- Half of a climbing robot's bridge; holds a circuit board and one leg. Ten a year.
- Datum: this is the left half, seen from the front; x outward (to the left) from the joint face, y back from the centre line, z up from the underside.
- Leg axis: along y at x 63.5, z 7.5. Front: two-arm horn, 32 long, 1.5 thick, outer face y -34, screws 20.4 apart. Rear: bearing, 7 across, flange from y 30.4.
- The leg's 54.4 ball, centred at y -2.5, 5.4 outboard of the axis and 25.2 below, swings 45° inward and 135° outward.
- Other half: M3 holes at y ±26, conical sockets (4.6 across, 1.1 deep, sides at 45°) at y ±16, all z 6.5; wires cross at y 4.6, 15.6 wide.
- Board: underside z 3.8; screws (20.2, -18.6), (5.4, -18.6), (20, 26.5).
- Cover: on z 15; side screws x 12.8, z 11.
- Socket holder below: screws x 15.3 and 20.7, y -28.1.
- All screws but the M3 ones: 2 mm tapping screws.
- Plugs 7 across enter from below.
- Loads: 0.56 N m about the axis; safety line, 50 N at (6.2, 17), where the power tether is tied too.
- Reaches 62 °C.

At 62 °C PLA is soft, so this is PETG. It prints flat on its floor, with the layers along the arms. Only the bearing's seat is reamed, to 6.96 mm for a press fit.

The box ends at x 25.6, which leaves the ball about 0.6 mm at 45°. Two arms, 3.2 × 15 mm, reach out to the axis; 0.56 N m bends one at 4.7 MPa. The front arm runs to 81.2 mm to surround the horn, and the rear one stops at 70.5 mm, just past its bearing. The horn lies flush in a 1.5 mm recess, and bosses behind it give its screws 4.5 mm of plastic.

The joint face has two cones for location and nut traps behind the M3 holes. The line loops round a 4 × 1.6 mm bar in the floor, inside a block that stands against the joint wall. Over its 3 mm span, 50 N makes 22 MPa. The front one of three 9 mm floor holes passes the plugs.

The part in FreeCAD (millimetres):

```python
"""Left frame. Built toward +x and mirrored at the end, so in the result outward is -x. z = 0 is the underside; the constants in _Z count from the ground, 59 lower."""

import FreeCAD as App
import Part
from FreeCAD import Vector
import math

HORN_HUB, HORN_ROOT, HORN_TIP, HORN_T = 7, 6, 4, 1.5
HORN_SCREWS = 20.4
HORN_PLAY = 0.3
TAP_PILOT = 1.6
TAP_CLEAR = 2.4
TAP_BOSS_D = 4.6
LEAD_IN = 0.3  # chamfer at the mouth of the bearing's seat
PITCH_X, PITCH_Z = 63.5, 66.5
FRAME_W, FRAME_H, ARM_T = 68, 15, 3.2
FRAME_Z = PITCH_Z - FRAME_H / 2
ARM_Y = FRAME_W / 2 - ARM_T
BOX_L, BOX_WALL, BOX_FLOOR = 25.6, 2, 1.2
BAY_X = BOX_L / 2
HORN_ARM_L, IDLE_ARM_L, ARM_END_R, ARM_END_CUT = 81.2, 70.5, 6, 4.6
HORN_RECESS_L = 34
HORN_PAD = 2.8  # bosses behind the horn screws
FLOOR_HOLE_D, FLOOR_HOLE_PITCH = 9, 22
IDLE_RECESS_D, IDLE_RECESS = 13, 0.4
IDLE_HOLES = (33, 53)
COVER_SCREW_Z = 70
BOLT_Y, BOLT_Z, BOLT_CLEAR = 26, 65.5, 3.4
NUT_AF, NUT_H = 5.5, 2.4
PEG_D, PEG_L, PEG_PITCH = 4.4, 1, 32  # cones that line the frames up
LINK_Y, LINK_NOTCH_W, LINK_NOTCH_H = 4.6, 15.6, 2.6
EYE_AT, EYE_W, EYE_BAR, EYE_BAR_T, EYE_WAY, EYE_WALL = (6.6, 17), 3, 4, 1.6, 1.3, 1.2  # for the tether's tie and a safety line, about the middle of the left bay
TAB_BOSS_D = 5
BEARING_D = 7
SEAT_D = BEARING_D - 0.04  # reamed, a press fit
BOARD_Z = 62.8
POWER_SCREWS = [(-7.4, -18.6), (7.4, -18.6), (-7.2, 26.5)]
SUPPLY_AT = (-18, -29, 49.4)  # the power socket in the holder below, from the middle of the robot and the ground
VH_WAFER = 3.2
HOLDER_SCREWS = [(SUPPLY_AT[0] + k * 2.7, SUPPLY_AT[1] + VH_WAFER - TAP_BOSS_D / 2) for k in (-1, 1)]
X, Y, Z = Vector(1, 0, 0), Vector(0, 1, 0), Vector(0, 0, 1)


def rounded_box(length, width, height, corner, axis, radius):
    """A box whose edges along the axis are rounded."""
    box = Part.makeBox(length, width, height, corner)
    edges = [e for e in box.Edges if abs(e.tangentAt(e.FirstParameter).dot(axis)) > 0.99]
    return box.makeFillet(radius, edges)


def horn_outline(play, length):
    """The two-arm horn seen along its shaft, without its hub."""
    tip_x, tip_r, root = (length - HORN_TIP) / 2 - play, HORN_TIP / 2 + play, HORN_ROOT / 2 + play
    right_low, right_high = Vector(tip_x, 0, -tip_r), Vector(tip_x, 0, tip_r)
    left_low, left_high = Vector(-tip_x, 0, -tip_r), Vector(-tip_x, 0, tip_r)
    top, bottom = Vector(0, 0, root), Vector(0, 0, -root)
    return Part.Face(Part.Wire([
        Part.Arc(right_low, Vector(tip_x + tip_r, 0, 0), right_high).toShape(),
        Part.LineSegment(right_high, top).toShape(),
        Part.LineSegment(top, left_high).toShape(),
        Part.Arc(left_high, Vector(-tip_x - tip_r, 0, 0), left_low).toShape(),
        Part.LineSegment(left_low, bottom).toShape(),
        Part.LineSegment(bottom, right_low).toShape(),
    ]))


def make_arm(length, y):
    """An arm from y toward +y: its end is round above and cut at 45 degrees below."""
    start = BOX_L - BOX_WALL
    points = [(start, 0), (length - ARM_END_CUT, 0), (length, ARM_END_CUT), (length, FRAME_H), (start, FRAME_H), (start, 0)]
    outline = Part.Face(Part.makePolygon([Vector(x, y, z) for x, z in points]))
    arm = outline.extrude(Y * ARM_T)
    edges = [e for e in arm.Edges
             if abs(e.CenterOfMass.x - length) < 0.01 and abs(e.CenterOfMass.y - y - ARM_T / 2) < 0.01]
    return arm.makeFillet(ARM_END_R, edges)


axis_z = FRAME_H / 2
post_h = BOARD_Z - FRAME_Z
posts = [(BAY_X - x, y) for x, y in POWER_SCREWS]
bolts = [(y, BOLT_Z - FRAME_Z) for y in (-BOLT_Y, BOLT_Y)]

part = Part.makeBox(BOX_L, FRAME_W, FRAME_H, Vector(0, -FRAME_W / 2, 0))
part = part.makeChamfer(0.4, [e for e in part.Edges
                              if abs(e.CenterOfMass.x) < 0.01 and abs(e.CenterOfMass.z - FRAME_H / 2) < 0.01])
part = part.fuse([make_arm(HORN_ARM_L, -FRAME_W / 2), make_arm(IDLE_ARM_L, ARM_Y)]).removeSplitter()
part = part.cut(rounded_box(BOX_L - 2 * BOX_WALL, 2 * ARM_Y, FRAME_H, Vector(BOX_WALL, -ARM_Y, BOX_FLOOR), Z, 0.6))
part = part.cut([Part.makeCylinder(FLOOR_HOLE_D / 2, BOX_FLOOR, Vector(BAY_X, k * FLOOR_HOLE_PITCH, 0))
                 for k in (-1, 0, 1)])

# Horn recess, hub hole and the two screws
horn_screws = [PITCH_X - HORN_SCREWS / 2, PITCH_X + HORN_SCREWS / 2]
part = part.fuse([Part.makeCylinder(TAB_BOSS_D / 2, HORN_PAD, Vector(x, -ARM_Y, axis_z), Y)
                  for x in horn_screws]).removeSplitter()
recess = horn_outline(HORN_PLAY, HORN_RECESS_L).extrude(Y * HORN_T)
recess.translate(Vector(PITCH_X, -FRAME_W / 2, axis_z))
part = part.cut(recess)
part = part.cut(Part.makeCylinder(HORN_HUB / 2 + HORN_PLAY, ARM_T + HORN_PAD, Vector(PITCH_X, -FRAME_W / 2, axis_z), Y))
part = part.cut([Part.makeCylinder(TAP_PILOT / 2, ARM_T + HORN_PAD, Vector(x, -FRAME_W / 2, axis_z), Y)
                 for x in horn_screws])

# Idle arm: ring recess, seat of the F683 bearing, two spare holes
part = part.cut(Part.makeCylinder(IDLE_RECESS_D / 2, IDLE_RECESS, Vector(PITCH_X, ARM_Y, axis_z), Y))
part = part.cut(Part.makeCylinder(SEAT_D / 2, ARM_T, Vector(PITCH_X, ARM_Y, axis_z), Y))
part = part.cut([Part.makeCylinder(TAP_PILOT / 2, ARM_T, Vector(x, ARM_Y, axis_z), Y) for x in IDLE_HOLES])
part = part.cut(Part.makeCone(SEAT_D / 2 + LEAD_IN, SEAT_D / 2, LEAD_IN, Vector(PITCH_X, ARM_Y + IDLE_RECESS, axis_z), Y))

# Cover screws
part = part.cut(Part.makeCylinder(TAP_CLEAR / 2, FRAME_W, Vector(BAY_X, -FRAME_W / 2, COVER_SCREW_Z - FRAME_Z), Y))

# Board posts
part = part.fuse([Part.makeCylinder(TAP_BOSS_D / 2, post_h, Vector(x, y, 0)) for x, y in posts]).removeSplitter()
part = part.cut([Part.makeCylinder(TAP_PILOT / 2, post_h, Vector(x, y, 0)) for x, y in posts])

# Tether eye, a tunnel in a block that stands against the middle wall and on which the power board also rests, and the screw holes of the socket holder
eye_x, eye_y = BAY_X - EYE_AT[0], EYE_AT[1]
block_w = EYE_BAR + 2 * (EYE_WAY + EYE_WALL)
part = part.fuse(Part.makeBox(eye_x + EYE_W / 2 + EYE_WALL, block_w, post_h,
                              Vector(0, eye_y - block_w / 2, 0))).removeSplitter()
tunnel = rounded_box(EYE_W, EYE_BAR + 2 * EYE_WAY, 2 * (EYE_BAR_T + EYE_WAY),
                     Vector(eye_x - EYE_W / 2, eye_y - EYE_BAR / 2 - EYE_WAY, -EYE_BAR_T - EYE_WAY), X, 1 + EYE_WAY)
bar = rounded_box(EYE_W, EYE_BAR, 2 * EYE_BAR_T,
                  Vector(eye_x - EYE_W / 2, eye_y - EYE_BAR / 2, -EYE_BAR_T), X, 1)
part = part.cut(tunnel.cut(bar))
part = part.cut([Part.makeCylinder(TAP_CLEAR / 2, BOX_FLOOR, Vector(-x, y, 0)) for x, y in HOLDER_SCREWS])

# Locating cones
part = part.fuse([Part.makeCone(PEG_D / 2, PEG_D / 2 - PEG_L, PEG_L, Vector(0, y, BOLT_Z - FRAME_Z), -X)
                  for y in (-PEG_PITCH / 2, PEG_PITCH / 2)]).removeSplitter()

# Joining bolts: nut traps
trap_w = NUT_AF + 2.8
part = part.fuse([Part.makeBox(NUT_H, trap_w, BOLT_Z - FRAME_Z + 2, Vector(BOX_WALL, y - trap_w / 2, 0))
                  for y, _ in bolts]).removeSplitter()
nut_r = (NUT_AF + 0.2) / 2
nut_corner = nut_r / math.cos(math.radians(30))
nut_points = [(-nut_r, 4), (-nut_r, -nut_corner / 2), (0, -nut_corner), (nut_r, -nut_corner / 2), (nut_r, 4), (-nut_r, 4)]
for y, z in bolts:
    nut = Part.Face(Part.makePolygon([Vector(BOX_WALL, y + dy, z + dz) for dy, dz in nut_points]))
    part = part.cut(nut.extrude(X * NUT_H))
part = part.cut([Part.makeCylinder(BOLT_CLEAR / 2, BOX_WALL, Vector(0, y, z), X) for y, z in bolts])
part = part.cut(rounded_box(BOX_WALL, LINK_NOTCH_W, 2 * LINK_NOTCH_H,
                            Vector(0, LINK_Y - LINK_NOTCH_W / 2, FRAME_H - LINK_NOTCH_H), X, 1))

result = part.removeSplitter().mirror(Vector(0, 0, 0), X)
Part.show(result)
```
